We need the upright shaft that links a bevel pinion to a planetary stage. All heights run from the crossing point of the bevel axes. The pinion has 12 teeth, module 1.75, and the ratio must be 21:12 at 90 degrees; the gear turns in a 40 mm room. A 10 x 26 x 8 ball bearing sits at z = 14.5 to 22.5, is slid on from the far end, and must locate the shaft both ways. Three planets of 30 teeth, module 0.5, 25 degrees, orbit at 12 mm radius from z = 32.7 to 42.7. Beyond them a needle bearing for a 6 mm journal spans z = 44 to 52, in a bore that ends at 53.5. The shaft carries 4.5 Nm at 1,600 rpm in grease, reversing, for 10,000 hours. Yearly quantity: 1,500.

The orbit fixes the sun at 2 x 12 / 0.5 - 30 = 18 teeth. They must pass through the 10 mm bearing, so their addendum is cut to 0.95 modules and they measure 9.95 mm across. Bevel gear, shaft and sun can then be one piece, with no joint to add play.

Each planet loads the sun with 4.5 / 0.0045 / 3 = 333 N on a 9 mm pitch circle, so the flanks decide the material: 16MnCr5, case-hardened and superfinished. The bevel teeth are milled and the sun is hobbed. A neck of 7.5 mm, below the tooth roots, gives the hob its run-out; 4.5 Nm twists it at 54 MPa.

The bearing stands against a 14 mm hub and a circlip holds it from the other side. The sun's teeth run from z = 32.3 to 43.2, past both ends of the planets. The bevel gear is trimmed to 38 mm, which leaves 1 mm around it.

The part in FreeCAD (millimetres):

```python
"""Sun shaft."""

from math import acos, cos, hypot, pi, radians, sin, sqrt, tan
import FreeCAD as App
import Part
from FreeCAD import Vector

FRAME = 60
EDGE = 0.4
HALF = FRAME / 2
TIGHT = 0.01
SUN_BEARING = (10, 26, 8)
NOSE_BEARING = (6, 10, 8)
SHAFT_CLIPS = {8: (7.6, 1.5, 3.2, 1.2, 2, 0.8), 10: (9.6, 1.8, 3.3, 1.5, 2.4, 1), 15: (14.3, 2.2, 3.6, 1.7, 3.3, 1)}  # DIN 471: groove, back, lug, hole, gap, thickness
SHAFT_SLOT = 1.1
UNDERCUT = 0.5
NECK_FILLET = 0.5
MODULE, PRESSURE = 0.5, radians(20)
PLANET_PRESSURE = radians(25)  # sun, planets and ring: the steeper flanks keep the small sun from pitting
BACKLASH = 0.02
BEVEL_BACKLASH = 0.04
PINION_Z, WHEEL_Z = 28, 30  # a spur pair ahead of the bevel pinion; here its centre distance only sets the height of the bevels' apex
SUN_Z = 18
SUN_ADDENDUM = 0.95
OFFSET = MODULE * (PINION_Z + WHEEL_Z) / 2
BEVEL_MODULE, BEVEL_FACE = 1.75, 6
BEVEL_PINION, BEVEL_GEAR = (12, 1, 0.07, 21.8, 14.2, 19.8), (21, 0.85, -0.07, 38, 9.2, 13.5)
PITCH_CONE = hypot(BEVEL_PINION[0], BEVEL_GEAR[0])
CONE = PITCH_CONE * BEVEL_MODULE / 2  # apex to heel
TOE = 1 - BEVEL_FACE / CONE
STEP_Z = 30
APEX_Z = HALF - OFFSET
GEAR_HUB, SUN_BEARING_AT, GEAR_TURN = 14, STEP_Z - APEX_Z, 90 / BEVEL_GEAR[0]
SUN_CLIP_AT = SUN_BEARING_AT + SUN_BEARING[2]
SUN_JOURNAL_END, SUN_NECK, SUN_AT, SUN_END, NOSE_END = 24.7, 7.5, 32.3, 43.2, 52.5


def turned(*corners):
    """A solid about z, from the (diameter, z) corners of its outline."""
    outline = [(0, corners[0][1]), *corners, (0, corners[-1][1]), (0, corners[0][1])]
    face = Part.Face(Part.makePolygon([Vector(d / 2, 0, z) for d, z in outline]))
    return face.revolve(Vector(0, 0, 0), Vector(0, 0, 1), 360)


def corner(part, d, z):
    """The circular edge of that diameter at that height."""
    circles = [edge for edge in part.Edges if isinstance(edge.Curve, Part.Circle)]
    return [edge for edge in circles if abs(2 * edge.Curve.Radius - d) + abs(edge.Curve.Center.z - z) < 1e-4]


def half_tooth(teeth, module, r, thinning, pressure=PRESSURE):
    """Half the angle that an involute tooth spans at radius r."""
    pitch_r = teeth * module / 2
    roll = acos(min(1, pitch_r * cos(pressure) / r))
    return pi / 2 / teeth - thinning / 2 / pitch_r + tan(pressure) - pressure - tan(roll) + roll


def gear(teeth, addendum=1, dedendum=1.25, thinning=BACKLASH / 2, pressure=PRESSURE):
    """A spur gear's outline, with a tooth on +x."""
    root, tip = MODULE * (teeth / 2 - dedendum), MODULE * (teeth / 2 + addendum)
    base = MODULE * teeth / 2 * cos(pressure)
    middle = 0.6 * base + 0.4 * tip

    def at(k, side, r):
        angle = 2 * pi * k / teeth + side * half_tooth(teeth, MODULE, r, thinning, pressure)
        return Vector(r * cos(angle), r * sin(angle), 0)

    outline = []
    for k in range(teeth):
        outline += [
            Part.LineSegment(at(k, -1, root), at(k, -1, base)),
            Part.Arc(at(k, -1, base), at(k, -1, middle), at(k, -1, tip)),
            Part.LineSegment(at(k, -1, tip), at(k, 1, tip)),
            Part.Arc(at(k, 1, tip), at(k, 1, middle), at(k, 1, base)),
            Part.LineSegment(at(k, 1, base), at(k, 1, root)),
            Part.LineSegment(at(k, 1, root), at((k + 1) % teeth, -1, root)),
        ]
    return Part.Wire([curve.toShape() for curve in outline])


def back_cone(teeth):
    """Origin and x direction of the plane square to a bevel's pitch line at the heel; x points to the tips."""
    across = teeth / PITCH_CONE
    up = sqrt(1 - across**2)
    return Vector(CONE * across, 0, CONE * up), Vector(up, 0, -across)


def bevel_section(teeth, addendum, thicker, *_):
    """A bevel's tooth gap at the heel: involute flanks, and the elliptic root that an end mill leaves."""
    origin, x_dir = back_cone(teeth)
    lean = x_dir.x
    pitch_r = teeth * BEVEL_MODULE / 2 / lean
    low, high = max(pitch_r * cos(PRESSURE), pitch_r - 0.66 * BEVEL_MODULE), pitch_r + 1.1 * addendum * BEVEL_MODULE
    flank = []
    for share in (0, 0.1, 0.25, 0.5, 0.75, 1):
        r = low + share * (high - low)
        angle = pi * lean / teeth - half_tooth(teeth / lean, BEVEL_MODULE, r, BEVEL_BACKLASH / 2 - thicker * BEVEL_MODULE)
        flank.append((r * cos(angle) - pitch_r, r * sin(angle)))
    (foot, width), (top, mouth) = flank[0], flank[-1]
    knee = width * lean - 1.25 * BEVEL_MODULE

    def at(x, y):
        return origin + x_dir * x + Vector(0, y, 0)

    left, right = Part.BSplineCurve(), Part.BSplineCurve()
    left.interpolate([at(h, w) for h, w in reversed(flank)])
    right.interpolate([at(h, -w) for h, w in flank])
    root = Part.Ellipse(at(knee, width), at(knee - width * lean, 0), at(knee, 0))
    return Part.Wire([
        Part.makeLine(at(top + BEVEL_MODULE / 2, 0), at(top, mouth)),
        left.toShape(),
        Part.makeLine(at(foot, width), at(knee, width)),
        root.toShape(0, pi),
        Part.makeLine(at(knee, -width), at(foot, -width)),
        right.toShape(),
        Part.makeLine(at(top, -mouth), at(top + BEVEL_MODULE / 2, 0)),
    ])


def bevel_blank(teeth, addendum, _, outside, dish, back):
    """Corners of a bevel's blank, from its front recess over the toe and the trimmed tips to its back face."""
    origin, x_dir = back_cone(teeth)
    tip = origin + x_dir * (addendum * BEVEL_MODULE)
    slope = x_dir.x / x_dir.z
    return [(2 * (TOE * tip.x + slope * (dish - TOE * tip.z)), dish), (2 * TOE * tip.x, TOE * tip.z), (outside, outside / 2 * tip.z / tip.x),
            (outside, tip.z + (outside / 2 - tip.x) / slope), (2 * (tip.x + slope * (back - tip.z)), back)]


def bevel(sizes, turn=0):
    teeth = sizes[0]
    section = bevel_section(*sizes)
    gap = Part.makeLoft([section.scaled(f) for f in (0.95 * TOE, 1.03)], True)
    gaps = [gap.rotated(Vector(0, 0, 0), Vector(0, 0, 1), turn + 360 * k / teeth) for k in range(teeth)]
    return turned(*bevel_blank(*sizes)).cut(gaps)


journal, nose = SUN_BEARING[0] + TIGHT, NOSE_BEARING[0]
undercut, groove = journal - UNDERCUT, SHAFT_CLIPS[SUN_BEARING[0]][0]
shaft = turned((GEAR_HUB, BEVEL_GEAR[5]), (GEAR_HUB, SUN_BEARING_AT),
               (undercut, SUN_BEARING_AT), (undercut, SUN_BEARING_AT + SHAFT_SLOT), (journal, SUN_BEARING_AT + SHAFT_SLOT),
               (journal, SUN_CLIP_AT), (groove, SUN_CLIP_AT), (groove, SUN_CLIP_AT + SHAFT_SLOT), (journal, SUN_CLIP_AT + SHAFT_SLOT),
               (journal, SUN_JOURNAL_END - EDGE), (journal - 2 * EDGE, SUN_JOURNAL_END),
               (SUN_NECK, SUN_JOURNAL_END), (SUN_NECK, SUN_END), (nose, SUN_END), (nose, NOSE_END - 2 * EDGE), (nose - 2 * EDGE, NOSE_END))
shaft = shaft.makeFillet(NECK_FILLET, corner(shaft, SUN_NECK, SUN_JOURNAL_END))
sun = Part.Face(gear(SUN_Z, SUN_ADDENDUM, pressure=PLANET_PRESSURE)).extrude(Vector(0, 0, SUN_END - SUN_AT)).translated(Vector(0, 0, SUN_AT))

result = shaft.fuse(bevel(BEVEL_GEAR, GEAR_TURN)).fuse(sun).removeSplitter()
Part.show(result)
```
